In a small glue metering pump, a gear motor turns the rotor through a shaft and a loose link. Design the shaft. Heights are from the lower face of the lower bearing, positive toward the motor.

- Two 6 x 13 x 5 ball bearings, from 0 to +10 mm.
- A spacer ring of 9 mm bore from −3 to 0, and a lip seal for a 6 mm shaft from −7 to −3.
- The link is a tube of 6.4 mm bore that ends at −14. Its 2.5 mm cross pin is at −18, and it must be free to lean 0.7 degrees.
- A rigid coupling of 6 mm bore starts at +20, with an M3 set screw at +26. The motor's own shaft reaches down to +34.
- Torque 0.8 N m, 1.8 N m at peak, both ways, up to 120 rpm. Thrust up to 35 N toward the motor.
- Filled resin below the seal. 600 a year.

Resin touches the lower end, so the shaft is stainless 303, turned from bar. The seal runs at only π × 6 × 2 = 38 mm/s, so I leave the shaft soft; its wear by the filler is to be tested. The seats of bearings and seal are ground after turning. In a square corner at the collar the wheel would leave a radius, and the inner ring's corner clears only 0.15 mm. So the bearing seat has a relief groove at the collar, 0.5 mm wide and 0.2 mm deep, and the ring lies flat on the collar.

The shaft is 6 mm throughout except for this groove and a collar 8 mm in diameter and 2 mm long, just under the lower bearing. It passes the thrust to the inner ring and turns free inside the 9 mm spacer.

The cross hole is 2.6 mm for a 2.5 mm pin, so the link can lean. It is also the weakest section: 1,800 / (42.4 − 15.6) = 67 MPa in torsion at peak, against 1,800 / 34.5 = 52 MPa at the groove, where 5.6 mm is left.

A flat 0.5 mm deep runs over the last 8 mm at the top. The coupling's set screw bears on it, so its burr does not hold the coupling on. The screw's grip at 1.8 N m is to be tested. The shaft is 52 mm long and ends 4 mm short of the motor's.

The model, in OpenSCAD:

```openscad
// Pump shaft. z points to the motor and starts at the pump housing's lower face; the brief's datum, the lower face of the lower bearing, is at z = 51.

$fn = 96;
eps = 0.01;

LEAD_IN = 0.5;
SHAFT_FLAT = 0.5;

HOUSING_BEARING_TOP = 61;
HOUSING_ACCESS = 77;

PUMP_BEARING = [6, 13, 5];

PUMP_LINK_PINS = [-7, 33];
PUMP_LINK_ENDS = 4;
PUMP_LINK_PIN_HOLE = 2.6;

d = 6;
bottom = PUMP_LINK_PINS[1] - PUMP_LINK_ENDS;
top = 81;
collar = [8, 2];
relief = [0.5, 0.2];  // width and depth of the groove where the grinding wheel runs out at the collar

under = HOUSING_BEARING_TOP - 2 * PUMP_BEARING[2];

// Revolves [diameter, z] corners about z.
module turned(profile) {
    rotate_extrude()
        polygon([for (p = profile) [p[0] / 2, p[1]]]);
}

difference() {
    turned([
        [0, bottom],
        [d - 1, bottom],
        [d, bottom + 1],
        [d, under - collar[1]],
        [collar[0], under - collar[1]],
        [collar[0], under],
        [d - 2 * relief[1], under],
        [d - 2 * relief[1], under + relief[0]],
        [d, under + relief[0]],
        [d, top - LEAD_IN],
        [d - 1, top],
        [0, top]
    ]);

    // Flat at the motor end
    translate([-d, -d, HOUSING_ACCESS - 4])
        cube([2 * d, d / 2 + SHAFT_FLAT, top - HOUSING_ACCESS + 4 + eps]);

    // Cross hole for the link's pin
    translate([0, -d / 2 - eps, PUMP_LINK_PINS[1]])
        rotate([-90, 0, 0])
            cylinder(d = PUMP_LINK_PIN_HOLE, h = d + 2 * eps);
}
```
